A grease-filled gear case is open where a 150.6 mm drum dips into it, and this piece closes the gap round the drum. Measured along the drum's axis from the face that carries it, the drum is 54 mm long and a larger flange follows it. The drum's teeth lie between 13.5 and 44.5 mm, and it is plain on both sides of them. A worm 40.4 mm across and 56 mm long meets the drum from below, 29 mm from that face, with its axis 89.5 mm from the drum's and square to it. The fixed case offers a saddle of 157.1 mm bore under the drum, from 3 to 53 mm. The drum turns slowly through 90° and may sink 0.03 mm in its bearings. Grease must stay in and coolant out; there is no other load. The piece goes in together with the drum. Forty are made a year.

A full ring closes the case whatever the drum's angle. It is turned from C45 tube, blackened, with a bore of 151.05 mm: 0.25 mm clear of the drum all round, which is well over the 0.03 mm that the drum can sink, yet narrow enough to hold grease.

The outside is 157 mm, so the wall is about 3 mm and 0.05 mm is left for adhesive in the saddle. The adhesive also seals the joint, and no screw has to pass through the thin wall.

The ring runs from 2 to 52.5 mm, short of the faces that turn at both ends. A round-ended window, 78 × 38 mm, is milled for the worm. The worm is 34 mm wide where it passes the outside of the ring, so 2 mm stays free on each side.

CAD program (OpenSCAD, mm):

```openscad
// Guard. z runs along the drum's axis from the face that carries the drum; +x points down, to the worm.

$fn = 360;
eps = 0.01;

// Tilt gear: the worm wheel inside the guard
TILT_MODULE = 3;
TILT_TEETH = 48;
TILT_HELIX = 5;
wheel_r = TILT_MODULE * TILT_TEETH / cos(TILT_HELIX) / 2;
wheel_d = 2 * (wheel_r + TILT_MODULE);

FAR = 256;
DRIVE_Y = 219;
WHEEL_SEAT = 190;
GUARD_D = 157;
GUARD_GAP = 0.25;
GUARD_WINDOW = [78, 38];
FLANGE_T = 12;
TILT_WHEEL_L = FAR - FLANGE_T - WHEEL_SEAT;
TILT_TEETH_Z = DRIVE_Y - WHEEL_SEAT;

GUARD_BOTTOM = 2;
GUARD_TOP = TILT_WHEEL_L - 1.5;
edge = 0.5;

// Ring with its edges broken, inside and outside
module ring(outer_d, inner_d, z, end) {
    ro = outer_d / 2;
    ri = inner_d / 2;
    rotate_extrude()
        polygon([
            [ri + edge, z], [ro - edge, z],
            [ro, z + edge], [ro, end - edge],
            [ro - edge, end], [ri + edge, end],
            [ri, end - edge], [ri, z + edge]
        ]);
}

module slot(size) {
    hull()
        for (side = [-1, 1])
            translate([side * (size[0] - size[1]) / 2, 0])
                circle(d = size[1]);
}

module guard_window() {
    translate([0, 0, TILT_TEETH_Z])
        rotate([90, 0, 90])
            linear_extrude(GUARD_D / 2 + eps)
                slot(GUARD_WINDOW);
}

module guard() {
    difference() {
        ring(GUARD_D, wheel_d + 2 * GUARD_GAP, GUARD_BOTTOM, GUARD_TOP);
        guard_window();
    }
}

guard();
```
